Wanted: a two-bladed propeller that turns anticlockwise seen from above, for a racing quadcopter. Each craft has two, so 2,000 a year.

It sits on a flat motor seat 9.8 mm across, over an M5 stud that stands 11 mm above the seat. A nut, 9 mm across flats, clamps it from above and needs about 5 mm of that stud.

It must lift 6 N at 25,000 rpm with no more than 0.064 N m, and 4 N at 20,000 rpm with 0.047 N m. The craft should reach 20 m/s at the lower speed.

All four propellers of a craft are one size, and a battery plug stands 65.7 mm from one of the rotor axes, so keep the tips inside 65 mm. Nothing may hang below the seat, because a light bar passes 2.6 mm under it. The propeller will strike grass and gates, and pilots treat it as a consumable.

I take a tip radius of 62 mm, which clears the plug by 3.7 mm. A pitch of 76 mm gives 25 m/s of pitch speed at 20,000 rpm, so some slip remains above 20 m/s.

A twisted, cheap consumable calls for injection moulding, in nylon with 30 % glass for stiffness. Each blade weighs about 0.9 g with its centre near 30 mm, so at 25,000 rpm it pulls 0.0009 × 0.030 × 2,618² = 185 N. The blade is therefore thickest at the root, 2.8 mm, and thins to 0.9 mm at the tip; the root sees about 14 MPa. It also rises slightly outward, so that this pull offsets the bending from thrust. Inside about 24 mm radius the slope is held at 0.5, which keeps the blade above the seat. Edges have a 0.65 mm land, so the mould fills.

The hub is 9.6 mm across and 5.8 mm high, with a 5.1 mm bore. A 7 mm countersink underneath keeps the gate's scar off the seat and leads onto the stud.

The part in CadQuery (millimetres):

```python
"""Propeller CCW."""

from math import pi
import cadquery as cq

PROP_R, PROP_PITCH = 62, 76  # a nominal 5 x 3 inch propeller
HUB_D, HUB_H, HUB_BORE = 9.6, 5.8, 5.1
HUB_SINK = 7  # countersink under the hub: it keeps the gate's scar off the bell's seat, and leads onto the stud
BLADE_EDGE, BLADE_STEEPEST = 0.65, 0.5  # the blade is thick at its root, and coned so that its own pull balances the thrust
BLADE = [(3.4, -3.1, 3.1, 2.2, 2.8), (7, -3.6, 3.3, 2.45, 2.6), (12, -4.7, 3.8, 2.9, 2.2), (20, -6.1, 4.6, 3.35, 1.75), (28, -6.7, 5.1, 3.7, 1.5), (38, -6.4, 5.1, 4.05, 1.3),
         (48, -5.5, 4.5, 4.35, 1.15), (55, -4.5, 3.6, 4.55, 1.05), (60, -3.5, 2.3, 4.7, 0.95), (PROP_R, -2.6, 0.6, 4.8, 0.9)]  # radius, trailing edge, leading edge, height, thickness


def blade_section(r, trailing, leading, height, thick):
    """A flat-bottomed aerofoil at the pitch angle of its radius, with a land at each edge."""
    slope = min(PROP_PITCH / (2 * pi * r), BLADE_STEEPEST)

    def point(share, rise):
        y = leading + share * (trailing - leading)
        return cq.Vector(r, y, height + slope * y + rise)

    back = [point(share, BLADE_EDGE + rise * (thick - BLADE_EDGE)) for share, rise in ((0, 0), (0.12, 0.68), (0.35, 1), (0.7, 0.66), (1, 0))]
    return cq.Wire.assembleEdges([
        cq.Edge.makeSpline(back, parameters=[0, 0.12, 0.35, 0.7, 1]),
        cq.Edge.makeLine(back[-1], point(1, 0)),
        cq.Edge.makeLine(point(1, 0), point(0, 0)),
        cq.Edge.makeLine(point(0, 0), back[0]),
    ])


blade = cq.Workplane(obj=cq.Solid.makeLoft([blade_section(*row) for row in BLADE]))

propeller = (
    cq.Workplane("XY")
    .circle(HUB_D / 2)
    .extrude(HUB_H)
    .rotate((0, 0, 0), (0, 0, 1), 90)
    .union(blade)
    .union(blade.rotate((0, 0, 0), (0, 0, 1), 180))
    .faces("<Z")
    .workplane(origin=(0, 0, 0))
    .cskHole(HUB_BORE, HUB_SINK, 90)
)

result = propeller
```
